Needed: 300 pins a year for the universal joints in a robot's tool shaft. The pin is the second axle of a joint. It goes through a steel block 15.8 mm wide, with a 4.98 mm bore chamfered 0.3 mm at both ends, and on the way through a 5.2 mm hole in the first axle, which it must keep from sliding out.

A fork swings on both ends of your pin. Its bushes have a 5.04 mm bore and bear from 8 to 13 mm from the block's centre, and the fork's outer faces are 15 mm from the centre. The joint passes 31 N m at worst and swings up to 45° each way. If the robot drives the shaft onto an end stop, the joint also takes up to 5.3 kN along the shaft. It hangs over open food, so the pin must not be able to work its way out, even if its press fit lets go. No grease, and a wash every day.

At 5 mm across, which the block's bore sets, this pin is hard worked. Under torque the bushes push with 31 N m / 21 mm = 1480 N, 2.9 mm outside the block's grip, which begins behind the bore's chamfer. Over a section modulus of 12.3 mm³ that is 349 MPa. On an end stop each bush pushes with 5.3 kN / 2 = 2650 N, which is 625 MPa. Soft 304 would yield, so the pin is stainless 420, hardened to 50 HRC and ground to h6. At that hardness it yields at some 1300 MPa, twice the worst stress. The hard surface also serves the dry bushes.

It is pressed into the block with 0.02 mm of interference and passes freely through the first axle, which it locks. The press fit is not trusted alone over food: a groove near each end, 4 mm in diameter and 0.8 mm wide, takes a spring clip. The grooves begin 15.3 mm from the middle, so the clips clear the fork by 0.3 mm and lie outside the loaded length.

A total of 35 mm leaves 1.4 mm beyond each groove. Chamfers of 0.5 mm start it into the bore.

The part in CadQuery (millimetres):

```python
"""Cross pin."""

import cadquery as cq

CROSS_GROOVE = 4
CROSS_GROOVE_W = 0.8
CROSS_GROOVE_X = 15.3
d = 5  # it runs through the first axle
length = 35
groove = CROSS_GROOVE
width = CROSS_GROOVE_W
reach = CROSS_GROOVE_X

pin = cq.Workplane("XY").cylinder(length, d / 2).edges("%CIRCLE").chamfer(d / 10)

grooves = (
    cq.Workplane("XZ")
    .pushPoints([(groove / 2 + d / 2, s * (reach + width / 2)) for s in (1, -1)])
    .rect(d, width)
    .revolve(360, (0, 0, 0), (0, 1, 0))
)

result = pin.cut(grooves)
```
